Guide a return spring from inside and seat it on a moving piston. The spring is 15.6 mm outside and 11.4 inside, 56.3 mm long at rest, and presses with up to 240 N. Counting from the floor of the piston's pocket, which is 16.1 mm across and 12.3 deep, the tip of the opposite end piece comes as near as 33.6 mm. A pin along the axis cages the spring: its 5 mm shank passes through this part, and its head, 7 mm across and 1.2 thick, must catch inside when the spring is loose. From there the head slides up to 22.4 mm toward the piston and mustn't reach it. The load on the head is 113 N. Conditions are -20 to 80 °C, 500,000 strokes, and 40,000 parts a year.

The pin's travel settles the length. A 2 mm floor at the tip, 22.4 mm of slide and the 1.2 mm head add up to 25.6 mm; a 27 mm cup keeps the head 1.4 mm off the piston. The tip then stays 6.6 mm from the opposite piece.

This length also steadies the coil, which is slender enough to bow. The hub is 10.8 mm across at its root, 0.3 mm a side inside the spring, and tapers by 0.6 degrees toward the tip for the mould. Its 1.4 mm wall leaves a bore that narrows to 7.5 mm, enough for the 7 mm head. The hole in the floor is 5.2 mm.

Acetal slides on both the pin and the wire. The spring stands on a 1.4 mm flange, 15.6 mm across, backed by the pocket's floor.

The part in CadQuery (millimetres):

```python
"""Long spring cup."""

from math import radians, tan
import cadquery as cq

CUP_D, CUP_HUB_D, CUP_WALL, CUP_DRAFT, CUP_CHAMFER, CUP_FILLET = 15.6, 10.8, 1.4, 0.6, 0.5, 0.45
LONG_CUP_L = 27
CUP_FLOOR_T = 2
CUP_PLAY = 0.2
LONG_FLANGE_T = 1.4
PIN_D = 5


def slope(angle):
    return tan(radians(angle))


length = LONG_CUP_L
flange_t = LONG_FLANGE_T
hole_d = PIN_D + CUP_PLAY


def hub(z):
    return CUP_HUB_D / 2 - (z - flange_t) * slope(CUP_DRAFT)


r, c, floor = CUP_D / 2, CUP_CHAMFER, length - CUP_FLOOR_T
root, corner = (hub(flange_t), flange_t), (hub(floor) - CUP_WALL, floor)
points = [
    (hub(0) - CUP_WALL, 0), (r - c, 0), (r, c), (r, flange_t), root, (hub(length - 3 * c), length - 3 * c),
    (hub(length) - c, length), (hole_d / 2, length), (hole_d / 2, floor), corner,
]
section = (
    cq.Sketch()
    .polygon(points + points[:1])
    .vertices(cq.NearestToPointSelector((*root, 0)) + cq.NearestToPointSelector((*corner, 0)))
    .fillet(CUP_FILLET)
    .reset()
)
cup = cq.Workplane("XZ").placeSketch(section).revolve(360, (0, 0, 0), (0, 1, 0))

result = cup
```
